Needed: the piece that hangs the left side of a small robot arm's gripper on its forearm; 2,000 a year.

The gripper is a sandwich of two 3 mm plates held 2.5 mm apart. With the wrist axis as datum, halfway up the gap:
- Both plates have an edge notch 10.2 long and 3.1 deep, centred on the axis.
- In the lower plate the notch continues 4 mm further forward behind a lip, which can stop a piece from moving outwards.
- Clamp screws cross the gap 14.5 mm ahead of the axis and behind it.
- The forearm runs 0.1 mm outside and turns on an M3 x 6 screw, which reaches 3 mm past the forearm's inner face. The screw must be held here and must not come out on the inner side.

The load is 2.3 N at the pivot in any direction of swing. Pupils assemble it without glue.

The sandwich can do the holding, so this piece needs no fastener of its own. It is a flat cross, laser-cut from 3 mm acrylic.

The middle block is 10 mm long and 8.5 mm high, the full height of the sandwich, and sits in both notches. Wings 2.5 mm high lie in the gap and stop it from moving up or down. They are 24 mm long overall, which ends them 1 mm short of the clamp screws.

Notches and wings alone would let the piece slide outwards. A key 4 mm long and 3 mm high at the front of the block goes behind the lower plate's lip and prevents that.

The pivot screw forms its thread in a 2.6 mm hole. With 2.9 mm of screw in 3 mm of sheet, the tip stays inside. At 2.3 N the short thread is lightly loaded.

The part in FreeCAD (millimetres):

```python
"""Left wrist plate."""

import FreeCAD as App
import Part
from FreeCAD import Vector

SHEET = 3                      # order it sorted to 0.1: the slots and the gripper's layers allow no more
PILOT_D = 2.6                  # an M3 screw forms its thread in this hole
EAR_T = 2.5                    # the gap between the gripper's two plates
WRIST_BLOCK = 10
WRIST_WINGS = 24
WRIST_KEY = 4


def wrist_cross():
    """The block lies in the notches, and its key behind the lower plate's lip; the wings lie in the gap between the two plates. Drawn flat: front is -x, up is +y."""
    height = EAR_T + 2 * SHEET
    block = Part.makeBox(WRIST_BLOCK, height, SHEET, Vector(-WRIST_BLOCK / 2, -height / 2, 0))
    key = Part.makeBox(WRIST_KEY, SHEET, SHEET, Vector(-WRIST_BLOCK / 2 - WRIST_KEY, -height / 2, 0))
    wings = Part.makeBox(WRIST_WINGS, EAR_T, SHEET, Vector(-WRIST_WINGS / 2, -EAR_T / 2, 0))
    pilot = Part.makeCylinder(PILOT_D / 2, SHEET)
    return block.multiFuse([key, wings]).removeSplitter().cut(pilot)


result = wrist_cross()
Part.show(result)
```
